- Passes 0.89 N m from a motor's shaft to a pump's shaft, in either rotation. The two axes can lie about 0.1 mm apart (estimate).
- Both shafts end in a tang 4 mm thick and 7.5 mm long. The motor's is 14.5 mm wide; the pump's is 9 mm wide and stands at right angles to it. Both are milled from round ends, so the pump's flats are only 8.1 mm wide, and a 0.5 mm chamfer breaks each tip.
- Datum: the tip of the motor's tang. The pump's tip lies 4 mm further on, so the tangs' shoulders are 19 mm apart.
- The room around is a bore of 42 mm.
- The pump is pushed on and pulled off lengthwise, with no access from the side.
- Nobody greases it. A little oil may reach it from a worn seal.
- Quantity: 6,000 a year, one per pump set.

Two crossed tangs and a small offset call for an Oldham coupling: a loose disc with a slot in each face, which slides a little on both tangs every turn. Pressed and sintered steel gives both slots straight from the punches, and its pores hold oil for that sliding.

The slots are 4.1 mm wide, 0.1 mm more than the tangs. They are 15.5 and 10 mm long, which leaves 0.5 mm at each end of a tang, well above the expected offset. Closed ends keep the disc from slipping off sideways.

Each slot is 7 mm deep with a 3 mm web between, 17 mm in all. Placed midway, the disc has 0.5 mm before each tip and 1 mm before each shoulder, so it never pushes the shafts apart.

The narrow pump tang loads it most. Of the 6.5 mm in the slot, 6 mm bears behind the chamfer, on flats 8.1 mm wide: 6 x 890 / (6 x 8.1²) = 14 MPa at the edge, which is low for this steel. At 22 mm across, over 3 mm of wall closes the longer slot.

The model, in CadQuery:

```python
"""Coupling. A slot in each face, at right angles; it floats between the two tangs.

z = 0 is the face toward the motor, and Z points to the pump. The brief's datum, the tip of the motor's tang, lies at z = 6.5.
"""

import cadquery as cq

NOSE_D = 14.5
TANG_T = 4
TANG_PLAY = 0.1
PUMP_NOSE_D = 9
COUPLING_D, COUPLING_WEB, COUPLING_SLOT_H, FLOAT = 22, 3, 7, 0.5
COUPLING_L = COUPLING_WEB + 2 * COUPLING_SLOT_H


def coupling_slot(shaft_d, angle):
    return (
        cq.Sketch()
        .rect(TANG_T + TANG_PLAY, shaft_d + 2 * FLOAT, angle=angle)
        .vertices()
        .fillet(0.5)
    )


coupling = (
    cq.Workplane("XY")
    .circle(COUPLING_D / 2)
    .extrude(COUPLING_L)
    .faces("<Z")
    .workplane()
    .placeSketch(coupling_slot(NOSE_D, 0))
    .cutBlind(-COUPLING_SLOT_H)
    .faces(">Z")
    .workplane()
    .placeSketch(coupling_slot(PUMP_NOSE_D, 90))
    .cutBlind(-COUPLING_SLOT_H)
)

result = coupling
```
